- This floor carries the battery and camera mount in an unmanned aircraft's pod.
- Datum: x from the centre plane, y aft from the nose. The floor's mid-plane is at z 188.
- Frames at y 90 and 454, 4 mm thick, each offer a slot 28 x 4 mm at x 0.
- Two beams, 4 mm thick at x ±40, support it from below.
- The pod's inside is about 143 mm wide at y 92 and widens aft.
- Battery: 2.8 kg, 140 (x) x 80 (y), centred at y 136. Two straps, 20 x 1.5 mm, go round it and the floor at y 118 and 154.
- Stops ahead of and behind it have tabs 16 x 4 mm at x ±40, y 94 and 178.5.
- Camera mount: 1.7 kg on M3 pillars, 112 (x) x 142 (y), centred at y 314. It looks down through a port about 54 x 55 mm clear.
- Landing: 8 g, so 220 N and 133 N.
- Make 50 a year.

Everything here is flat, and it locates by slots. Laser-cut 4 mm birch plywood suits that and bonds well to frames and beams.

The plate is 144 mm wide, with a 28 mm tab into each frame. Its front corners are cut back by 14 mm, because the full width would touch the pod at y 92.

The battery overhangs each beam by 28 mm. At 8 g that strip takes some 44 N, which bends 80 mm of plate at about 3 MPa. Thickness is ample, so material comes out between the beams. The window under the battery leaves 24 of those 80 mm to carry the bending across, at about 10 MPa. Three-ply birch bears some 60 MPa along its face grain but only about 10 across it, so the plate must be cut with its face grain along x. Four windows are 68 mm wide, which leaves 4 mm beside each beam. The longest, 100 mm, sits over the camera port. Two long slots lighten the plate outside the beams.

Edge notches 2 mm deep hold the straps in place along y and let them lie close to the battery. Slots take the stops' tabs, and 3.4 mm holes take the pillars' screws.

CAD program (CadQuery, mm):

```python
"""Battery tray. Its mid-plane is at z = 0 here, and at z 188 in the pod."""

import cadquery as cq

PLAY = 0.25  # play of a tab or pin in a laser-cut or printed piece
PLY = 4
CLEAR = {2: 2.3, 2.2: 2.5, 2.9: 3.2, 3: 3.4, 4: 4.5, 5: 5.5}  # clearance holes by screw size
NOSE_FRAME_Y = 90
BAY_FRAME_Y = 454
FRAME_R = 10
FLOOR_HALF = 72
BEAM_X = 40
TRAY_TAB = 28
BATTERY, BATTERY_Y, STRAP, STRAP_Y = (140, 80, 140), 136, (20, 1.5), (118, 154)
STOP_TAB = (40, 16)
BATTERY_STOP_Y = [BATTERY_Y + way * (BATTERY[1] + PLY) / 2 + 0.5 * (way > 0) for way in (-1, 1)]
PAYLOAD_Y = 314
PAYLOAD_POSTS = (112, 142)


def grid(pitch, at=(0, 0)):
    return [(at[0] + i * pitch[0] / 2, at[1] + j * pitch[1] / 2) for i in (1, -1) for j in (1, -1)]


def both(x, y):
    return [(x, y), (-x, y)]


def tray(front, back, half, tabs):
    return (
        cq.Workplane("XY")
        .pushPoints([(0, (front + back) / 2)])
        .box(2 * half, back - front - PLY, PLY)
        .edges("|Z").edges("<Y").chamfer(14)
        .pushPoints([(x, y) for x in tabs for y in (front, back)])
        .box(TRAY_TAB, PLY, PLY)
    )


floor = (
    tray(NOSE_FRAME_Y, BAY_FRAME_Y, FLOOR_HALF, [0])
    .pushPoints([p for y in STRAP_Y for p in both(FLOOR_HALF, y)])
    .rect(2 * FLOOR_HALF - BATTERY[0], STRAP[0] + 1 + PLAY)
    .cutThruAll()
    .pushPoints([p for y in BATTERY_STOP_Y for p in both(STOP_TAB[0], y)])
    .rect(STOP_TAB[1] + PLAY, PLY + PLAY)
    .cutThruAll()
    .pushPoints(grid(PAYLOAD_POSTS, (0, PAYLOAD_Y)))
    .circle(CLEAR[3] / 2)
    .cutThruAll()
    .pushPoints(both(55, PAYLOAD_Y))
    .slot2D(110, 16, 90)
    .cutThruAll()
)

for y, length in ((BATTERY_Y, 56), (PAYLOAD_Y - 94, 56), (PAYLOAD_Y, 100), (PAYLOAD_Y + 92, 52)):  # the payload looks down through the longest
    window = (
        cq.Workplane("XY", origin=(0, y, 0))
        .rect(2 * BEAM_X - 3 * PLY, length)
        .extrude(PLY, both=True)
        .edges("|Z")
        .fillet(FRAME_R)
    )
    floor = floor.cut(window)

result = floor
```
